Inside a sealed plastic case, a small gear motor has to be held against its own torque, which peaks at 2.8 N m in both directions. Take the motor's axis as datum. Its front face is 45 mm across, with four M3 holes on a 35 mm circle at 45 degrees to the vertical. A 22 mm spigot stands out of it, passes on into a bore in the case, and centres the motor there.

The case offers two bosses for 2.9 mm screws, 15.5 mm either side of the axis and 27 mm above it. Inside, the case is 44 mm wide at its floor, 23.6 mm below the axis, and widens to about 60 mm at 31 mm above it. Its lower corners are rounded over 18 mm. The case is dry but may see condensation. One per robot makes 20,000 a year.

The case centres the motor, so what remains is a flat link between four screws and two. A stamped sheet does that for the least money. I take 1.5 mm stainless 304, which condensation won't rust.

The two case screws sit 31 mm from the axis, so the peak torque puts 2.8 / 0.031 / 2 = 45 N on each. On 2.9 × 1.5 mm of sheet that is about 10 MPa. The four motor screws carry 40 N each.

The blank is 44 mm wide and runs from 21 mm below the axis to 33 mm above it. The lower corners have a 12 mm radius, because square ones would hit the rounded corners of the case; the upper ones have 4 mm. The middle hole is 22.2 mm, just clear of the spigot, so the plate doesn't compete with the case for centring. All six screw holes are 3.4 mm and can be pierced in one stroke before blanking.

The part in build123d (millimetres):

```python
"""Motor plate."""

import math
from functools import cache
from build123d import *

DRIVE_Z = 74
MOTOR_PLATE_T = 1.5
MOTOR_PLATE_SCREW = (15.5, 101)
REDUCER_PCD = 35


def polar(radius, degrees):
    return radius * math.cos(math.radians(degrees)), radius * math.sin(math.radians(degrees))


def both(points):
    """Each (a, b) and its twin at -a."""
    return [(side * a, b) for a, b in points for side in (-1, 1)]


def reducer_screws():
    return [polar(REDUCER_PCD / 2, 45 + 90 * k) for k in range(4)]


MOTOR_PLATE_BORE, MOTOR_PLATE_OUTLINE = 22.2, ((-22, -21, 12), (22, -21, 12), (22, 33, 4), (-22, 33, 4))  # x, y, corner radius


@cache
def make_motor_plate():
    """About the drive axis, with Y upward."""
    with BuildPart() as plate:
        with BuildSketch():
            Polygon(*[p[:2] for p in MOTOR_PLATE_OUTLINE], align=None)
            fillet(vertices().group_by(Axis.Y)[-1], MOTOR_PLATE_OUTLINE[2][2])
            fillet(vertices().group_by(Axis.Y)[0], MOTOR_PLATE_OUTLINE[0][2])
            Circle(MOTOR_PLATE_BORE / 2, mode=Mode.SUBTRACT)
            with Locations(*reducer_screws(), *both([(MOTOR_PLATE_SCREW[0], MOTOR_PLATE_SCREW[1] - DRIVE_Z)])):
                Circle(1.7, mode=Mode.SUBTRACT)
        extrude(amount=MOTOR_PLATE_T)
    return plate.part


result = make_motor_plate()
```
